We need a cover for the servo that nods the robot's head, since it shows under the chin. 1,000 a year, indoors; it carries nothing but a knock.

The servo is 44 across with a level axis. Measure from its back face. Two M3 threads, 7 deep, lie there 18 above and 18 below the axis. Its socket opens at the rear edge of that face, 10 wide and from 12 out, and takes a lead 3 across that needs about 10 mm of room to bend. In front, a metal bracket 51 across holds the servo and ends 27.5 from the back face.

The bracket's foot passes 27 below the axis. The head swings past 14.5 behind the back face.

A plain cup in PC-ABS does this, moulded in two plates with 0.7 degrees of draft inside and out. It is 51 across at the rim to carry on the bracket's line, and stops 0.5 short of it. Below, that leaves 1.5 to the foot. With a 2.2 wall the cup clears the servo by about 1 all round.

Its end stands 12.5 behind the servo and the screws' heads 14.2, inside the 14.5 that the head leaves. Under the end wall the lead has 10.3 to bend in. A notch in the edge, 15 wide, lets lead and plug out at the rear, where the socket is.

Two hollow posts run from the end wall to the servo's back, so M3 × 16 button-head screws clamp through solid plastic and don't dish the end. They reach 3.5 into the threads, enough for a cover.

The model, in FreeCAD:

```python
"""Neck drum. z = 0 is its rim, and the servo's back face lies at z = 27; x points up and y to the rear."""

import math
import FreeCAD as App
import Part
from FreeCAD import Vector

CLEAR = {2: 2.4, 2.5: 2.9, 3: 3.4, 4: 4.5, 5: 5.5}
SERVO_PCD = 36
WALL = 2.2
PIN_DRAFT = 0.7
od, length, stand, edge, pcd, screws, m = 51, 39.5, 12.5, 3, SERVO_PCD, (2, 0), 3


def ring_of(pcd, count=4, start=45):
    """Points on a pitch circle."""
    return [(pcd / 2 * math.cos(a), pcd / 2 * math.sin(a)) for a in (math.radians(start + 360 * k / count) for k in range(count))]


def rod(d, a, b, at=(0, 0, 0), draft=0.0):
    """A round from a to b above a point, d across at a; with draft it narrows toward b."""
    less = (b - a) * math.tan(math.radians(draft))
    return Part.makeCone(d / 2, d / 2 - less, b - a, Vector(*at) + Vector(0, 0, a))


def pin(d, at, length):
    """A core pin: d across at the point, narrowing upward."""
    return rod(d, 0, length, at, PIN_DRAFT)


def rectangle(width, height, at):
    """A level rectangle centred on a point."""
    x, y, z = at
    w, h = width / 2, height / 2
    return Part.makePolygon([
        Vector(x - w, y - h, z),
        Vector(x + w, y - h, z),
        Vector(x + w, y + h, z),
        Vector(x - w, y + h, z),
        Vector(x - w, y - h, z),
    ])


def wedge(width, height, length, at, draft=3):
    """A drafted core for a window, centred on the point and narrowing downward."""
    x, y, z = at
    less = 2 * length * math.tan(math.radians(draft))
    return Part.makeLoft([rectangle(width, height, at), rectangle(width - less, height - less, (x, y, z - length))], True, True)


def round_top(shape, z, radius):
    """Fillet the edge round the top, which lies at z."""
    return shape.makeFillet(radius, [e for e in shape.Edges if abs(e.CenterOfMass.z - z) < 0.01])


skin = round_top(rod(od, 0, length, draft=0.7), length, edge)
skin = skin.cut(wedge(15, 24, 10, (0, od / 2, length + 1)))  # for the lead and its plug

room = round_top(rod(od - 2 * WALL, -1, length - WALL, draft=0.7), length - WALL, edge - WALL)
for p in ring_of(pcd, *screws):
    room = room.cut(rod(m + 2.3, 0, stand, (*p, length - stand), -PIN_DRAFT))

piece = skin.cut(room)
for p in ring_of(pcd, *screws):
    piece = piece.cut(pin(CLEAR[m] + 0.2, (*p, length - stand - 1), stand + 2))

result = piece
Part.show(result)
```
